- Turning half of a crossed roller bearing; it carries a robot link. Datum: back face, positive forward.
- 36 rollers, 4 x 3.9 mm, on a 62.5 mm circle 4.8 mm forward, with 36 spacers. The outer ring has a 63 mm bore, is one piece without openings, yet all must go in after the rings are nested.
- A gear seats in front on a 48.01 mm spigot, 2.5 mm long. Its seat is 15.3 mm forward.
- On a 56 mm circle: sixteen M3 link bolts from 11.25°, four M2 screws from 45° entering 3.9 mm, and a 2 mm dowel at 22.5° entering 2.75 mm.
- A fixed toothed sleeve, 44.4 mm across, enters from behind.
- Seal lips run on a 62 mm outside, 10 to 14 mm forward, and on the back face at about 60.5 mm.
- Load: 312 N on one roller; 70 N m through the bolts.
- Quantity: 1,500 a year.

The closed outer ring leaves one way in for the rollers: through this ring. A radial hole of 6 mm opens into the groove. A crossed roller measures about 5.3 mm over its chamfered corners, so it passes.

The hole is closed by a plug, held by a 2.5 mm pin pressed in from the back. A 1.5 mm hole runs on behind the pin so that it can be knocked out. Plug and ring are ground as a pair, which carries both flanks across without a step.

The ring is 100Cr6, turned from tube, with a hardened and ground raceway. The sleeve's teeth pass its 46 mm bore with 0.8 mm to spare. The front bore is 48 mm, a light press on the gear's spigot. M3 threads 6 mm deep take the link bolts, and they end short of the groove. The outside and back face are ground as seal tracks.

CAD program (FreeCAD, mm):

```python
"""Inner ring."""

import math
import FreeCAD as App
import Part
from FreeCAD import Vector

EDGE = 0.2  # broken edge
LEAD = 0.3  # lead-in of seats and spigots
DRILL_POINT = 140
RUN_OUT = 3  # pitches of drilled hole under a blind thread
SCREWS = {
    2: dict(pitch=0.4),
    3: dict(pitch=0.5),
}
HOST_M = 3  # threads for the link bolts
OUTPUT_PCD, OUTPUT_HOLES = 56, 16
OUTPUT_FIRST = 180 / OUTPUT_HOLES
STACK_SCREWS = 4  # M2 screws that hold the gear to this ring
SPLINE_M = 2
SPLINE_SCREW_FIRST = 45
STACK_THREAD = 5.2
HOST_THREAD = 6
DOWEL_HOLE = 2.05
DOWEL_DRILL = 1.9
DOWEL_RUN_OUT = 0.6
OUTPUT_DOWEL_DEPTH = 3.5
OUTPUT_DOWEL_AT = 22.5
RACE_D, RACE_Z = 62.5, 6.5
ROLLER_D = 4
RACE_HALF = ROLLER_D / math.sqrt(2)  # from the roller's centre to the root of each groove
RELIEF_W = 1
RELIEF_IN_D = 56.6
INNER_D, INNER_BORE, INNER_W, INNER_Z = 62, 46, 15.3, 1.7
SPIGOT_D, SPIGOT_SEAT = 48, 4.5
INNER_RACE_AT = RACE_Z - INNER_Z
PLUG_D = 6
PLUG_TIGHT = 0.01
PIN_D, PIN_L, PIN_R, PIN_SUNK = 2.5, 10, 26.3, 0.3  # ISO 2338 m6, pressed into the ring and H7 in the plug
PIN_HOLE, PIN_DRILL, KNOCK_OUT_D = PIN_D - PLUG_TIGHT, 2.3, 1.5


def turned(*corners):
    """A turned piece from half its section. A corner is (diameter, z) or (diameter, z, chamfer)."""
    points = [Vector(d / 2, 0, z) for d, z, *_ in corners]
    section = []
    for i, (corner, point) in enumerate(zip(corners, points)):
        if len(corner) == 3:
            for other in (points[i - 1], points[(i + 1) % len(points)]):
                along = (other - point).normalize()
                section.append(point + along * corner[2])
        else:
            section.append(point)
    face = Part.Face(Part.makePolygon(section + section[:1]))
    return face.revolve(Vector(0, 0, 0), Vector(0, 0, 1), 360)


def circle_of(pcd, count, first=0):
    """The (x, y) of evenly spaced holes."""
    turns = [math.radians(first + 360 * k / count) for k in range(count)]
    return [(pcd / 2 * math.cos(t), pcd / 2 * math.sin(t)) for t in turns]


def on_face(hole, z, places, outward=1):
    """Copies of a hole at places on the face at z, going in against its outward direction."""
    if outward < 0:
        hole = hole.rotated(Vector(0, 0, 0), Vector(1, 0, 0), 180)
    return [hole.translated(Vector(x, y, z)) for x, y in places]


def point_length(d):
    return d / 2 / math.tan(math.radians(DRILL_POINT / 2))


def tap_drill(m):
    return round(m - SCREWS[m]["pitch"], 2)


def drilled_depth(m, thread):
    return thread + RUN_OUT * SCREWS[m]["pitch"]


def blind_hole(d, depth, drill, drilled):
    """A chamfered hole of d over the run-out and point of its drill."""
    return turned((0, 0), (d + 2 * LEAD, 0), (d, -LEAD), (d, -depth), (drill, -depth), (drill, -drilled), (0, -drilled - point_length(drill)))


def blind_thread(m, depth):
    return blind_hole(m, depth, tap_drill(m), drilled_depth(m, depth))


def dowel_hole(depth):
    """Reamed for a slip fit."""
    return blind_hole(DOWEL_HOLE, depth, DOWEL_DRILL, depth + DOWEL_RUN_OUT)


def raceway(land_d, relief_d, z):
    """The corners of a V-groove with its relief, from the back to the front."""
    side = 1 if land_d > RACE_D else -1
    mouth = RACE_HALF - abs(land_d - RACE_D) / 2
    root_d = RACE_D + side * (2 * RACE_HALF - RELIEF_W)
    back = [(land_d, -mouth), (root_d, -RELIEF_W / 2), (relief_d, -RELIEF_W / 2)]
    return [(d, z + dz) for d, dz in back] + [(d, z - dz) for d, dz in reversed(back)]


OUTPUT_BOLTS = circle_of(OUTPUT_PCD, OUTPUT_HOLES, OUTPUT_FIRST)
SPLINE_SCREWS = circle_of(OUTPUT_PCD, STACK_SCREWS, SPLINE_SCREW_FIRST)
OUTPUT_DOWEL = circle_of(OUTPUT_PCD, 1, OUTPUT_DOWEL_AT)
PLUG_PIN = [(PIN_R, 0)]
INNER_RACE = raceway(INNER_D, RELIEF_IN_D, INNER_RACE_AT)

seat, pinned = INNER_W - SPIGOT_SEAT, PIN_SUNK + PIN_L
ring = turned(
    (INNER_BORE, 0, LEAD), (INNER_D, 0, EDGE), *INNER_RACE, (INNER_D, INNER_W, 2 * LEAD), (SPIGOT_D, INNER_W, LEAD),
    (SPIGOT_D, seat), (INNER_BORE, seat, LEAD))

# the hole that the rollers go in through
ring = ring.cut(Part.makeCylinder(PLUG_D / 2, INNER_D, Vector(0, 0, INNER_RACE_AT), Vector(1, 0, 0)))

pin_hole = blind_hole(PIN_HOLE, pinned, PIN_DRILL, pinned + DOWEL_RUN_OUT)
for hole in on_face(pin_hole, 0, PLUG_PIN, -1):
    ring = ring.cut(hole)
ring = ring.cut(Part.makeCylinder(KNOCK_OUT_D / 2, INNER_W + 2, Vector(PIN_R, 0, -1)))

holes = on_face(blind_thread(HOST_M, HOST_THREAD), INNER_W, OUTPUT_BOLTS)
holes += on_face(blind_thread(SPLINE_M, STACK_THREAD), INNER_W, SPLINE_SCREWS)
holes += on_face(dowel_hole(OUTPUT_DOWEL_DEPTH), INNER_W, OUTPUT_DOWEL)
ring = ring.cut(holes)

result = ring
Part.show(result)
```
